Four push switches under the deck of an outdoor robot must be worked by finger from above, with no way in for hose water. The datum is the floor of a shallow pocket in the deck, on the centre line, level with the two front keys. Keys lie at x = ±10, y = 0 and at x = ±46, y = 21 mm. Below each is an 11 mm hole in the deck, and the switch's top is 15.35 mm under the pocket floor.

The right half of the pocket's outline has corners (26, −15), (33, 4), (63, 3), (63, 37), (32, 37) and (24, 15), with radii 10, 6, 15, 15, 13 and 8; the left half mirrors it. The deck's curved skin round the pocket is supplied as a surface and should run on across the pocket. Yearly need: 30,000.

Separate buttons would need four seals. One soft pad covers all four holes and can be glued to the pocket floor all round, so I mould it in TPE. Its outline is 0.15 mm smaller than the pocket, and its top follows the deck's skin.

Each key has a 6 mm plunger that reaches down through the deck and stops 0.2 mm above its switch, so the switch isn't held down at rest. A recess 13.5 mm across and 3 mm deep surrounds each plunger from below. It leaves a thin ring about 3.5 mm wide, which bends when the key is pressed.

The outer keys are round, about 16 mm across where they leave the skin and 15.4 mm on top. The middle pair shares one raised oval with a 1 mm groove between them, so that a finger can tell them apart. The plungers taper by 2° to leave the mould.

The part in CadQuery (millimetres):

```python
"""Keypad. The brief's datum lies at (0, 286, 241) here; z points up."""

import math
import cadquery as cq

SIDES = (1, -1)
NOSE_SIDE = (45, -99, 113, 0.2, 0.15)  # x, y, z of a point on it; growth of x along y; lean
NOSE_ROWS = [(-150, 92), (-120, 108.5), (-90, 125), (-58, 142), (-24, 159.5), (10, 175.5)]
SKIN_ROWS = [
    [(22, 42, 190), (54, 42, 187.5), (62, 42, 185.5), (63.5, 42, 177), (64.5, 42, 171), (65, 41, 165), (66, 40, 158), (68.5, 38, 140)],
    [(22, 72, 202.5), (55, 72, 200), (64, 72, 198), (65.5, 74, 188), (66.5, 76, 182), (67.5, 74, 174), (69, 68, 164), (73, 62, 144)],
    [(22, 100, 212), (56, 100, 209), (65, 102, 206.5), (68, 106, 196), (76, 107, 192), (85, 98, 180), (92, 82, 163), (97, 72.5, 142)],
    [(22, 130, 220), (56, 130, 217), (65, 132, 214), (71, 136, 206), (92, 136, 202), (120, 120, 184), (140, 104, 160), (146, 95, 137)],
    [(22, 160, 227), (56, 160, 223.5), (66, 160, 220.5), (75, 162, 215), (112, 160, 206), (162, 142, 182), (195, 130, 155), (203, 120.5, 133)],
    [(22, 185, 232), (56, 185, 228.5), (67, 185, 226), (79, 185, 222), (124, 182, 209), (186, 163, 181), (227, 145, 152), (239, 135, 130)],
    [(22, 212, 236.5), (56, 212, 233.5), (68, 212, 231), (83, 212, 228), (132, 208, 214), (197, 194, 186), (229, 179, 159), (238, 175, 136)],
    [(22, 255, 242.5), (56, 255, 240), (69, 255, 238), (86, 255, 235), (137, 252, 222), (200, 246, 195), (228, 240, 172), (238, 240, 149)],
    [(22, 310, 247), (56, 310, 244.5), (69, 310, 243), (86, 310, 240), (138, 310, 227), (200, 310, 203), (226, 310, 186), (238, 310, 164)],
    [(22, 370, 248), (56, 370, 246), (69, 370, 245), (86, 370, 243), (138, 370, 232), (198, 370, 213), (221, 370, 201), (234, 370, 183)],
    [(22, 440, 247), (56, 440, 246), (69, 440, 245), (86, 440, 244), (138, 440, 236), (194, 440, 222), (216, 440, 212), (229, 440, 194)],
    [(22, 520, 245), (56, 520, 244), (69, 520, 243), (86, 520, 242), (138, 520, 236), (190, 520, 224), (210, 520, 214), (223, 520, 196)],
    [(22, 600, 243), (56, 600, 242), (69, 600, 241), (86, 600, 240), (138, 600, 234), (186, 600, 222), (204, 600, 212), (217, 600, 194)]]
SKIN_BASE_Z = 40
KEYPAD = [(26, 271, 10), (33, 290, 6), (63, 289, 15), (63, 323, 15), (32, 323, 13), (24, 301, 8)]
KEYPAD_Z = 241
KEYS = [(46, 307), (10, 286)]
KEY_BOARD_Z = 219


def tan(angle):
    return math.tan(math.radians(angle))


def both(half):
    """A whole outline from its +x half."""
    return [*half, *((-p[0], *p[1:]) for p in reversed(half) if p[0])]


def oblong(x0, x1, y0, y1, r):
    return [(x0, y0, r), (x1, y0, r), (x1, y1, r), (x0, y1, r)]


def outline(points, grow, z):
    """A wire through counterclockwise corners (x, y, radius), set outward by grow."""
    p = [cq.Vector(x, y, z) for x, y, _ in points]
    corners = []
    for k, (_, _, radius) in enumerate(points):
        a, b = (p[k] - p[k - 1]).normalized(), (p[(k + 1) % len(p)] - p[k]).normalized()
        turn = math.atan2(a.cross(b).z, a.dot(b))
        at = p[k] + cq.Vector(a.y + b.y, -a.x - b.x, 0) * (grow / (1 + a.dot(b)))
        r = radius + grow * math.copysign(1, turn)
        reach = r * math.tan(abs(turn) / 2)
        middle = at + (b - a).normalized() * (r / math.cos(turn / 2) - r)
        corners.append((at - a * reach, middle, at + b * reach))
    edges = []
    for c, d in zip(corners, corners[1:] + corners[:1]):
        edges += [cq.Edge.makeThreePointArc(*c), cq.Edge.makeLine(c[-1], d[0])]
    return cq.Wire.assembleEdges(edges)


def pad(points, z0, z1, draft, grow=0.0):
    """An outline at z0, carried to z1; it narrows on the way by its draft."""
    end = outline(points, grow - abs(z1 - z0) * tan(draft), z1)
    return cq.Workplane(obj=cq.Solid.makeLoft([outline(points, grow, z0), end], True))


def posts(places, d, z0, z1, draft):
    """Round bosses or holes of diameter d at z0, carried to z1."""
    h = abs(z1 - z0)
    way = cq.Vector(0, 0, math.copysign(1, z1 - z0))
    post = cq.Solid.makeCone(d / 2, d / 2 - h * tan(draft), h, cq.Vector(0, 0, 0), way)
    return (
        cq.Workplane("XY", origin=(0, 0, z0))
        .pushPoints(places)
        .eachpoint(lambda loc: post.moved(loc), True)
    )


def paired(places):
    return [(s * x, y) for x, y in places for s in SIDES]


def nose_x(y, z):
    x0, y0, z0, growth, lean = NOSE_SIDE
    return x0 + growth * (y - y0) - lean * (z - z0)


def refined(points):
    """Twice as many control points for the same cubic curve."""
    out = [points[0]]
    for a, b, c in zip(points, points[1:], points[2:]):
        out += [(a + b) / 2, (a + b * 6 + c) / 8]
    return [*out, (points[-2] + points[-1]) / 2, points[-1]]


def skin_net():
    nose = [[(14, y, z), (nose_x(y, z) - 9, y, z - 2), *((nose_x(y, z - down), y, z - down) for down in (4, 11, 16, 21, 26, 36))] for y, z in NOSE_ROWS]
    rows = []
    for row in nose + SKIN_ROWS:
        *crown, shoulder, rim = [cq.Vector(*p) for p in row]
        half = [*crown, shoulder, *(rim + (shoulder - rim) * f for f in (0.3, -0.4, -1))]
        half.append(cq.Vector(half[-1].x + 3, half[-1].y, SKIN_BASE_Z))
        rows.append(refined([*(cq.Vector(-p.x, p.y, p.z) for p in reversed(half)), *half]))
    columns = [refined(refined(list(column))) for column in zip(*rows)]
    return [list(row) for row in zip(*columns)]


def cubic(p):
    """The uniform cubic curve with control points p, drawn through its knots."""
    knots = [
        p[0],
        p[1] / 4 + p[2] * (7 / 12) + p[3] / 6,
        *((a + b * 4 + c) / 6 for a, b, c in zip(p[2:], p[3:], p[4:-2])),
        p[-4] / 6 + p[-3] * (7 / 12) + p[-2] / 4,
        p[-1],
    ]
    return cq.Edge.makeSpline(
        knots,
        tangents=[(p[1] - p[0]) * 3, (p[-1] - p[-2]) * 3],
        parameters=[float(k) for k in range(len(knots))],
        scale=False,
    )


def skin():
    """The smooth body under the shell's skin."""
    sections = [
        cq.Wire.assembleEdges([cubic(row), cq.Edge.makeLine(row[-1], row[0])])
        for row in skin_net()
    ]
    return cq.Workplane(obj=cq.Solid.makeLoft(sections))


slot = cq.Workplane("XY", origin=(0, KEYS[1][1], KEYPAD_Z + 4.6)).box(1, 18, 1.4, centered=(True, True, False))

result = (
    skin()
    .intersect(pad(both(KEYPAD), KEYPAD_Z, 255, 1, -0.15))
    .union(posts(paired(KEYS[:1]), 18, KEYPAD_Z + 1, KEYPAD_Z + 4.6, 20))
    .union(pad(oblong(-21, 21, KEYS[1][1] - 8.5, KEYS[1][1] + 8.5, 8), KEYPAD_Z + 1, KEYPAD_Z + 5.2, 20))
    .cut(slot)
    .cut(posts(paired(KEYS), 13.5, KEYPAD_Z, KEYPAD_Z + 3, 5))  # leaves each key a web to flex
    .union(posts(paired(KEYS), 6, KEYPAD_Z + 3, KEY_BOARD_Z + 6.85, 2))  # plungers, 0.2 over the switches
)
```
